On a motor's sensor board, three small Hall sensors have to stand upright beside a spinning Ø40 magnet, and this piece keeps them in place while they are soldered and afterwards, at about 100 °C. The board's face and the shaft's axis are the datums: the sensors, 4 mm wide, 3 mm high and 1.5 mm thick, stand 30° apart at a radius of 23.2 mm, their bodies 3 to 6 mm above the board and their three legs, 1.27 mm apart, going down through it, and the board, 1.6 mm thick, has two Ø2 holes at a radius of 26 mm, 15° to either side of the middle sensor. A bearing boss leaves 10 mm of height over the board. Yearly need: 5,000.

Legs alone would let the sensors lean, and 1 mm at this radius is 2.5° of the shaft. So each gets a tower with a pocket, all three in one moulding of PA6-GF30, which keeps its shape at 100 °C.

The pockets are 0.25 mm larger than the sensors and open at the top. Their floors lie 3 mm above the board and set the sensors' height. A slot in each floor leads the legs straight down to their holes. The pocket walls are about 1 mm thick.

A base 1.2 mm thick joins the towers in an 80° arc. Its inner edge, at a radius of 21 mm, stays 1 mm off the magnet. Two tapered pegs, Ø1.8 at the root and as long as the board is thick, place it, and Ø5 lobes give them a footing. The pegs are 0.2 mm loose in their holes and the pockets hold nothing down, so glue fixes the piece to the board and each sensor in its pocket before the legs are soldered. Pockets, slots and pegs all run square to the board, so a plain two-part tool without slides will do.

CAD program (CadQuery, mm):

```python
"""Hall holder. Its middle tower lies on +x."""

import math
import cadquery as cq

SLOTS = 12
SLOT_ANGLE = 360 / SLOTS
PHASE_ANGLES = (120, 150, 180)  # degrees: one tooth of the motor's stator for each phase, U, V and W
BOARD_T = 1.6
HALL_ANGLES = [angle + 180 - SLOT_ANGLE / 2 for angle in PHASE_ANGLES]  # the sensors of U, V and W, each in line with a gap between two stator teeth
HALL_RADIUS = 23.2
HALL_LIFT = 3
HALL_PITCH = 1.27
HALL_W, HALL_T, HALL_H, HALL_PLAY = 4, 1.5, 3, 0.25
HOLDER_IN, HOLDER_OUT, HOLDER_ARC, HOLDER_T, HOLDER_WALL = 21, 25.5, 80, 1.2, 1
HOLDER_PEG_RADIUS = 26
HOLDER_PEG_D = 1.8
HOLDER_LOBE_D = 5


def polar(radius, degrees):
    return radius * math.cos(math.radians(degrees)), radius * math.sin(math.radians(degrees))


HALL_STEP = HALL_ANGLES[1] - HALL_ANGLES[0]


def holder_pocket():
    """The room for one Hall sensor in its tower, with the slot for its legs."""
    slot_t, slot_w = 1.1, 2 * HALL_PITCH + 1
    narrowing = 2 * HALL_LIFT * math.tan(math.radians(0.7))
    slot = (
        cq.Workplane("XY")
        .workplane(offset=HALL_LIFT)
        .rect(slot_t, slot_w)
        .workplane(offset=-HALL_LIFT)
        .rect(slot_t - narrowing, slot_w - narrowing)
        .loft()
    )
    room = (
        cq.Workplane("XY")
        .workplane(offset=HALL_LIFT)
        .rect(HALL_T + HALL_PLAY, HALL_W + HALL_PLAY)
        .extrude(HALL_H)
    )
    return room.union(slot)


def at_tower(part, way):
    """The part moved from the origin to one of the towers."""
    return part.translate((HALL_RADIUS, 0, 0)).rotate((0, 0, 0), (0, 0, 1), way * HALL_STEP)


pegs = [polar(HOLDER_PEG_RADIUS, way * HALL_STEP / 2) for way in (-1, 1)]
tower = (
    cq.Workplane("XY")
    .rect(HALL_T + 2 * HOLDER_WALL + 0.4, HALL_W + 2 * HOLDER_WALL + 0.4)
    .extrude(HALL_LIFT + HALL_H, taper=0.7)
)
pocket = holder_pocket()

lobes = cq.Workplane("XY").pushPoints(pegs).circle(HOLDER_LOBE_D / 2).extrude(HOLDER_T)
holder = (
    cq.Workplane("XY")
    .moveTo(*polar(HOLDER_IN, -HOLDER_ARC / 2))
    .lineTo(*polar(HOLDER_OUT, -HOLDER_ARC / 2))
    .threePointArc((HOLDER_OUT, 0), polar(HOLDER_OUT, HOLDER_ARC / 2))
    .lineTo(*polar(HOLDER_IN, HOLDER_ARC / 2))
    .threePointArc((HOLDER_IN, 0), polar(HOLDER_IN, -HOLDER_ARC / 2))
    .close()
    .extrude(HOLDER_T)
    .union(lobes)
    .edges("|Z")
    .filter(lambda e: math.hypot(e.Center().x, e.Center().y) < HOLDER_OUT + 0.1)
    .fillet(0.8)
)
for way in (-1, 0, 1):
    holder = holder.union(at_tower(tower, way)).cut(at_tower(pocket, way))
for x, y in pegs:
    peg = cq.Solid.makeCone(HOLDER_PEG_D / 2 - 0.05, HOLDER_PEG_D / 2, BOARD_T, pnt=cq.Vector(x, y, -BOARD_T))
    holder = holder.union(cq.Workplane(obj=peg))

result = holder
```
